A 130 g toy drone stands on two of these, one each side, and children will land it hard. Take a 0.5 m fall with all 0.64 J on one side.

Datum: craft's centre on the ground, x outward, z up. The belly offers two pads at y = ±30, z = 68.3. Each has a socket centred at x = 36.5, 2.4 mm in x and 5 mm in y at its upper end, 6.2 mm deep, open at the top and slightly wider below. Each also has a pilot hole for a 1.7 × 5 screw at x = 25.5, whose seat is at z = 69.3 in a pocket 6.8 mm wide. Screw heads are 3.2 mm across and 1.4 mm high; keep them above z = 66.

A camera hangs between the two sides, so stay outside x = 22. The craft should stand steadily on short grass and on tables. Quantity: 200,000 a year, no slides in the tool.

One U-shaped piece joins front and rear leg, so a landing on one leg also loads the other through the runner. I choose PA6, which stands more stress than polypropylene before it yields. Whether it takes the full 0.64 J has to be tested.

The U is moulded lying on its side. Its section is a channel, open toward the camera, with a smooth round crown outside and a 0.8 mm wall there. Nine cross ribs keep the channel from folding, and a web runs down each leg. The section grows from 4.8 mm at the runner to 8.6 mm fore and aft at the top, where the bending is greatest.

A tapered peg, 6 mm above the pad, enters each socket and takes the side load. A flange 1.6 mm thick reaches inward to the screw, whose head ends at z = 66.3. The screw's hole is a slot, open toward the camera, because a closed hole would need a slide.

CAD program (CadQuery, mm):

```python
"""Skid."""

import math
import cadquery as cq

CLEAR = 2.0
PAD_Z = 68.3
PAD_Y = 30
SKID_X, SKID_SCREW_X, SKID_WALL, SKID_FLANGE = 36.5, 25.5, 0.8, 1.6
SKID_PATH = [(PAD_Y, PAD_Z), (31.6, 58), (37, 43), (40.5, 27), (40.6, 12), (37, 4.8), (29, 2.4)]
SKID_WIDTH = [(0, 4.8), (25, 5.9), (45, 7.4), (60, 8.2), (PAD_Z, 8.6)]  # height, width fore and aft
SKID_CHEEK = [(0, 0.75), (22, 0.95), (42, 1.35), (54, 1.5), (PAD_Z, 1.1)]  # the channel's side walls
SKID_OUTSIDE = [(0, 39.8), (25, 40), (46, 40.2), (60, 39), (PAD_Z, 38.7)]
SKID_INSIDE = [(0, 35.7), (30, 35.7), (46, 35.4), (58, 33.8), (PAD_Z, 32.7)]
GUSSET = [(15, 35.85), (30, 35.85), (42, 35.7), (48, 35.1), (56, 32.5), (63, 29.8), (PAD_Z, 28)]  # it runs on down the leg as a rib
SKID_PEG, SKID_LAND, FLANGE_HALF = (2.4, 5, 6), 0.12, 3.1
FLANGE_Z = PAD_Z + 1  # the drafted flange lies in a pocket of the pad, against a land


def outline(points, plane):
    return cq.Workplane(plane).polyline(points).close().val()


def loft(wires, ruled=False):
    return cq.Workplane(obj=cq.Solid.makeLoft(wires, ruled))


def curve(points, slope=0):
    """A size along a smooth line through a table's points; it starts at that slope and ends level."""
    spline = cq.Edge.makeSpline([cq.Vector(x, y) for x, y in points], tangents=[cq.Vector(1, slope).normalized(), cq.Vector(1, 0)])
    fine = spline.positions([k / 800 for k in range(801)])

    def size(x):
        if x >= fine[-1].x - 1e-6:
            return points[-1][1]
        k = next(k for k in range(1, len(fine)) if fine[k].x > x)
        a, b = fine[k - 1], fine[k]
        return a.y + (b.y - a.y) * (x - a.x) / (b.x - a.x)
    return size


def skid_section(plane, width, inside, outside, draft):
    """Round toward the outside of the parting, and drafted toward the inside."""
    rim, crown = width / 2 - (SKID_X - inside) * math.tan(math.radians(draft)), outside - SKID_X
    arc = [(SKID_X + crown * math.sin(t) ** 0.8, math.copysign(abs(math.cos(t)) ** 0.8, math.cos(t)) * width / 2) for t in (0.5, 1.05, math.pi / 2, math.pi - 1.05, math.pi - 0.5)]
    return (
        cq.Workplane(plane)
        .spline([(SKID_X, width / 2), *arc, (SKID_X, -width / 2)], tangents=[(1, -0.04), (-1, -0.04)], scale=False)
        .lineTo(inside, -rim)
        .lineTo(inside, rim)
        .close()
        .val()
    )


width, inside, outside, gusset = curve(SKID_WIDTH), curve(SKID_INSIDE), curve(SKID_OUTSIDE), curve(GUSSET)
cheek = curve(SKID_CHEEK)
line = cq.Workplane("YZ").spline(SKID_PATH, tangents=[(0, -1), (-1, 0)]).val()
line_length = line.Length()
foot_y, foot_z = SKID_PATH[-1]


def across(share):
    """The plane across the path at that share of its length: down one leg, straight along the foot, up the other leg."""
    distance = min(share, 1 - share) * 2 * (line_length + foot_y)
    if distance < line_length:
        point, tangent = line.positionAt(distance / line_length), line.tangentAt(distance / line_length)
    else:
        point, tangent = cq.Vector(0, foot_y + line_length - distance, foot_z), cq.Vector(0, -1, 0)
    if share > 0.5:
        point, tangent = cq.Vector(0, -point.y, point.z), cq.Vector(0, tangent.y, -tangent.z)
    return cq.Plane(point, xDir=(1, 0, 0), normal=tangent)


def leg(shares, inset):
    sections = []
    for share in shares:
        p = across(share)
        z = p.origin.z
        sections.append(skid_section(p, width(z) - 2 * cheek(z) * bool(inset), inside(z) - inset, outside(z) - inset, -1.5 if inset else 1.5))
    return loft(sections)


def flange(y, end):
    """The leg's top, which reaches inward to its screw."""
    sections = []
    for x in (SKID_SCREW_X - 2.4, end):
        grow = (x - SKID_SCREW_X) * SKID_LAND / (SKID_X - SKID_SCREW_X)
        half, low, high = FLANGE_HALF + grow, FLANGE_Z - SKID_FLANGE - grow, FLANGE_Z + grow
        sections.append(outline([(y - half, low), (y + half, low), (y + half, high), (y - half, high)], cq.Plane.named("YZ", (x, 0, 0))))
    return loft(sections, ruled=True)


shares = [k / 48 for k in range(49)]

webs = cq.Workplane("XY")
for end in (0, 1):
    sections = []
    for share in (0.003, 0.025, 0.05, 0.075, 0.1, 0.125, 0.15, 0.175, 0.2, 0.23):
        p = across(abs(end - share))
        z = p.origin.z
        sections.append(outline([(gusset(z), -0.48), (outside(z) - 0.5, -0.62), (outside(z) - 0.5, 0.62), (gusset(z), 0.48)], p))
    webs = webs.union(loft(sections))

ribs = cq.Workplane("XY")
for k in range(9):
    p = across(0.14 + 0.09 * k)
    ribs = ribs.union(
        cq.Workplane(cq.Plane(p.origin, xDir=p.xDir, normal=p.yDir))
        .polyline([(33, -0.35), (42, -0.5), (42, 0.5), (33, 0.35)])
        .close()
        .extrude(4, both=True)
    )
for y in (PAD_Y, -PAD_Y):
    ribs = ribs.union(flange(y, 42))

# the ribbed channel that cores the skid out from the inside
channel = leg([0.003 + 0.994 * share for share in shares], SKID_WALL).cut(webs).cut(ribs)

tops = cq.Workplane("XY")
for y in (PAD_Y, -PAD_Y):
    slot = (
        cq.Workplane("XY", origin=(SKID_SCREW_X, y, FLANGE_Z - 2))
        .moveTo(-3, -CLEAR / 2)
        .lineTo(0, -CLEAR / 2)
        .threePointArc((CLEAR / 2, 0), (0, CLEAR / 2))
        .lineTo(-3, CLEAR / 2)
        .close()
        .extrude(3)
    )
    peg = (
        cq.Workplane("XY", origin=(SKID_X, y, PAD_Z - 0.5))
        .rect(SKID_PEG[0], SKID_PEG[1])
        .extrude(SKID_PEG[2] + 0.5, taper=2)
    )
    tops = tops.union(flange(y, SKID_X).cut(slot).union(peg))

body = leg(shares, 0).union(webs).union(tops)

result = body.cut(channel)
```
